Design the piece that joins a robot's base to its first reducer. Zero is the reducer's lower face; angles are about its axis.

- Reducer: spigot Ø62 x 4, twelve M4 threads on Ø84 from 15°, slot for a 4 mm dowel at 0°. Its shaft and pulley, up to Ø47, pass downward.
- Base: face at -24, bore Ø166, eight M5 threads on Ø177 from 22.5°, 5 mm dowel at 90°, radius 88.5.
- Motor: hangs on four M5 studs at -42, at (0, ±46) and (-28, ±46).
- Counter ring: bore Ø165, rests at -10. A 6 mm homing pin enters there at x -89.
- End stop: a shoe 19.4 wide and 34 high spans 40° at radius 68, centred on 180°. A urethane bar 15 x 30 x 175 lies on each side, and shortens by 35 %.
- Turret: its foot, Ø164, turns above the head with its underside at +1, and keeps the shoe and the bars in.

Torque peaks at 150 Nm; a crash puts 11 kN on the stop at radius 69. Splashes; 400 a year.

Nearly every neighbour is round and shares one axis, so the head is turned from 6061-T6, then milled, drilled and painted. Three steps do the locating: Ø165.85 in the base, Ø190 on its face, and a Ø164 collar inside the counter ring. A Ø62 bore centres the reducer and passes the pulley.

The end stop lies in a curved groove 20 wide and 34.5 deep. A bar of 15 x 30 that shortens by 35 % swells to 450 / 0.65 = 692 mm², and the groove offers 690, so the bar fills it just as it reaches its limit. About 24 mm of metal stays between the groove's ends to take the push.

A crash gives 11 kN × 0.069 m = 760 Nm. Eight M5 screws at 6 kN each hold about 640 Nm by friction, and the 5 mm dowel takes the rest.

The reducer's screws are sunk 21 mm from below, so M4 x 30 reaches. The base screws' heads are sunk 5.5 mm, below the counter ring.

The model, in build123d:

```python
"""Base head. Here z = 0 is the base's underside; the reducer's lower face, the brief's zero, is at z = 194."""

import math
from collections import namedtuple
from build123d import *

STOCK = 2
CHAMFER = 0.5
FOOT_R, TURRET_Z = 82, 195


def level(z, up=1, x=0):
    return Plane((x, 0, z), x_dir=(1, 0, 0), z_dir=(0, 0, up))


def flipped(plane):
    return Plane(plane.origin, x_dir=plane.x_dir, z_dir=-plane.z_dir)


Seat = namedtuple("Seat", "plane d depth cored fit", defaults=(0, False))  # a round bore; one that fits has a lead-in
Flat = namedtuple("Flat", "plane u0 u1 v0 v1 height r", defaults=(STOCK + 1, 11))  # a face or pocket, cleared to a height above it
Under = namedtuple("Under", "plane d height cored")  # a face on the far side of a wall, reached through its bore
Taps = namedtuple("Taps", "plane points d depth through", defaults=(False,))
Drills = namedtuple("Drills", "plane points d depth")
Reams = namedtuple("Reams", "plane points d depth through", defaults=(False,))
Sinks = namedtuple("Sinks", "plane points d depth")  # counterbores and spot faces
Track = namedtuple("Track", "plane r start end width depth")  # a round-ended groove along an arc
Slot = namedtuple("Slot", "plane d depth travel")  # a hole that is drawn out by travel each way along the plane's x
Homes = namedtuple("Homes", "plane points d depth", defaults=(3, 3.5))
PITCH = {2.5: 0.45, 3: 0.5, 4: 0.7, 5: 0.8, 6: 1, 8: 1.25}
CLEAR = {2.5: 2.9, 3: 3.4, 4: 4.5, 5: 5.5, 6: 6.6, 8: 9}
HEAD = {2.5: 4.5, 3: 5.5, 4: 7, 5: 8.5, 6: 10, 8: 13}
DOWEL = {2.5: 6, 3: 8, 4: 10, 5: 12}  # lengths
WIDE_PLAY = 0.15
PRESS = 0.01
PIN_TRAVEL = 0.2


def polar(r, angle):
    return r * math.cos(math.radians(angle)), r * math.sin(math.radians(angle))


class Bolts(namedtuple("Bolts", "pcd count d start pin", defaults=(0, 0))):
    """A screw circle. The dowel that clocks it, of diameter pin, stands on the circle at +x."""

    @property
    def points(self):
        return [polar(self.pcd / 2, self.start + 360 * k / self.count) for k in range(self.count)]

    def taps(self, plane, depth, through=False):
        return Taps(plane, self.points, self.d, depth, through)

    def drills(self, plane, depth):
        return Drills(plane, self.points, CLEAR[self.d], depth)

    def sinks(self, plane, depth, room=0.5):
        return Sinks(plane, self.points, HEAD[self.d] + room, depth)

    def pin_seat(self, plane, through=0):
        return Reams(plane, [(self.pcd / 2, 0)], self.pin, through or DOWEL[self.pin] / 2, bool(through))

    def pin_hole(self, plane, through=0):
        return Reams(plane, [(self.pcd / 2, 0)], self.pin + 2 * PRESS, through or DOWEL[self.pin] / 2 + 0.5, bool(through))

    def pin_slot(self, plane, through=0, play=2 * PRESS):
        hole = self.pin_hole(plane, through)
        return Slot(spot(plane, *hole.points), self.pin + play, hole.depth, PIN_TRAVEL)


def paired(points):
    return [(u, way * v) for u, v in points for way in (1, -1)]


def spot(plane, point):
    return Plane(plane.from_local_coords(point), x_dir=plane.x_dir, z_dir=plane.z_dir)


def rod(plane, d, z0, z1):
    return Solid.make_cylinder(d / 2, abs(z1 - z0), plane.offset(min(z0, z1)))


def spun(profile, plane=Plane.XY):
    """A closed (radius, z) profile revolved about the plane's normal."""
    outline = Wire.make_polygon([plane.from_local_coords((r, 0, z)) for r, z in profile])
    return Solid.revolve(Face(outline), 360, Axis(plane.origin, plane.z_dir))


def slab(plane, u0, u1, v0, v1, z0, z1, r=0, taper=0):
    outline = Face(Wire.make_polygon([(u0, v0), (u1, v0), (u1, v1), (u0, v1)]))
    outline = plane.offset(z0) * (outline.fillet_2d(r, outline.vertices()) if r else outline)
    way = plane.z_dir * (z1 - z0)
    return Solid.extrude_taper(outline, way, taper) if taper else Solid.extrude(outline, way)


def track(plane, r, start, end, width, depth):
    """A solid that follows an arc, below the plane, with round ends."""
    half, middle = width / 2, (start + end) / 2
    flank = lambda radius: Edge.make_three_point_arc(*(polar(radius, a) for a in (start, middle, end)))
    cap = lambda a, way: Edge.make_three_point_arc(polar(r - half, a), Vector(polar(r, a)) + Vector(polar(half, a + 90 * way)), polar(r + half, a))
    return Solid.extrude(plane * Face(Wire([flank(r + half), cap(end, 1), flank(r - half), cap(start, -1)])), plane.z_dir * -depth)


def drilled(cut):
    """The depth of the full-size hole under a blind thread."""
    return cut.depth + 3 * PITCH[cut.d]


def removed(cut):
    """The solids that one feature takes away."""
    if isinstance(cut, Flat):
        return [slab(*cut[:5], 0, cut.height, cut.r)]
    if isinstance(cut, Track):
        return [track(*cut)]
    if isinstance(cut, Under):
        return [rod(cut.plane, cut.d, -cut.height, 0)]
    r = cut.d / 2
    if isinstance(cut, Slot):
        half = [Edge.make_three_point_arc((cut.travel, -r), (cut.travel + r, 0), (cut.travel, r)), Edge.make_line((cut.travel, r), (-cut.travel, r))]
        return [Solid.extrude(cut.plane * Face(Wire([*half, *(edge.rotate(Axis.Z, 180) for edge in half)])), cut.plane.z_dir * -cut.depth)]
    if isinstance(cut, Seat):
        mouth = [(r, -CHAMFER), (r + CHAMFER, 0)] if cut.fit else [(r, 0)]
        return [spun([(0, 0), (0, -cut.depth), (r, -cut.depth), *mouth], cut.plane)]
    floor = [(0, -cut.depth - 0.6 * r * isinstance(cut, Homes))]
    if isinstance(cut, (Taps, Reams)) and not cut.through:
        core, end = (r - PITCH[cut.d] / 2, drilled(cut)) if isinstance(cut, Taps) else (r - 0.1, cut.depth + 1)
        floor = [(0, -end - 0.36 * core), (core, -end), (core, -cut.depth)]
    return [spun([(0, 0), *floor, (r, -cut.depth), (r, 0)], spot(cut.plane, p)) for p in cut.points]


def machine(cuts):
    """Cuts the features, one after the other, from the piece that is being built."""
    for cut in cuts:
        add(removed(cut), mode=Mode.SUBTRACT, clean=False)


def stepped(outside, inside, chamfer=CHAMFER):
    """A turned profile from steps (diameter, from, to) along z, with its outer corners chamfered."""
    points = [(d / 2, z) for d, *span in outside for z in span] + [(d / 2, z) for d, *span in inside for z in span][::-1]
    out = []
    for a, b, c in zip(points[-1:] + points, points, points[1:] + points[:1]):
        before, after = math.dist(a, b), math.dist(b, c)
        if b[0] and min(before, after) > 2.2 * chamfer and (b[0] - a[0]) * (c[1] - b[1]) > (b[1] - a[1]) * (c[0] - b[0]):
            out += [tuple(q + (p - q) * chamfer / far for p, q in zip(other, b)) for other, far in ((a, before), (c, after))]
        else:
            out.append(b)
    return out


Hollow = namedtuple("Hollow", "fixed fixed_bolts pilot fixed_to out out_bolts length out_pilot shaft bore shaft_from pulley_bolts seal")
HOLLOW_1 = Hollow(95, Bolts(84, 12, 4, 15, 4), 62, 18, 117, Bolts(109, 12, 4, 15, 4), 38, 50, 38, 27, -51, Bolts(33, 6, 3), (95, 120, 12))
BASE_TOP = 170
BASE_R = 95
BASE_BORE = 166
HEAD_BOLTS = Bolts(177, 8, 5, 22.5, 5)
HEAD_PIN = Plane((0, 0, BASE_TOP), x_dir=(0, 1, 0), z_dir=(0, 0, 1))  # the head's dowel stands at +y
HEAD_TOP = TURRET_Z - 1
HOME_X, HOME_PIN = -89, 6  # place and diameter of the homing pin's hole
RING_Z, HEAD_DECK, HEAD_GRIP, HEAD_SINK = 184, HEAD_TOP - 42, 21, 5.5
POCKET_R = 68
BUFFER_SIZE = (15, 30, 175)
BUFFER_ROOM = (20, 34.5)
BUFFER_FROM = 20
BUFFER_R = POCKET_R + 2
BUFFER_ARC = math.degrees(BUFFER_SIZE[2] / BUFFER_R)
POCKET_ARC = BUFFER_FROM + BUFFER_ARC - 2
MOTOR_1_POSTS = paired([(-28, 46), (0, 46)])
HEAD_PROFILE = stepped([(BASE_BORE - WIDE_PLAY, HEAD_DECK, BASE_TOP), (2 * BASE_R, BASE_TOP, RING_Z), (2 * FOOT_R, RING_Z, HEAD_TOP)], [(HOLLOW_1.pilot, HEAD_DECK, HEAD_TOP)])
HEAD_CUTS = [HOLLOW_1.fixed_bolts.drills(level(HEAD_TOP), HEAD_GRIP), HOLLOW_1.fixed_bolts.pin_seat(level(HEAD_TOP)),
             Track(level(HEAD_TOP), POCKET_R, 180 - POCKET_ARC, 180 + POCKET_ARC, *BUFFER_ROOM), Reams(level(RING_Z), [(HOME_X, 0)], HOME_PIN, 9),
             HEAD_BOLTS.drills(level(RING_Z), RING_Z - BASE_TOP), HEAD_BOLTS.sinks(level(RING_Z), HEAD_SINK),
             HOLLOW_1.fixed_bolts.sinks(level(HEAD_DECK, -1), HEAD_TOP - HEAD_DECK - HEAD_GRIP, 1), Taps(level(HEAD_DECK, -1), MOTOR_1_POSTS, 5, 9), HEAD_BOLTS.pin_hole(flipped(HEAD_PIN))]


def point(frame, *at):
    return [round(v, 3) for v in (frame * Pos(*(at or (0, 0, 0)))).position]


def through(frame, *places):
    return [point(frame, *at) for at in places]


profile = HEAD_PROFILE
cuts = HEAD_CUTS

with BuildPart() as piece:
    with BuildSketch(Plane.XZ):
        Polygon(*profile, align=None)
    revolve(axis=Axis.Z)
    machine(cuts)

result = piece.part
```
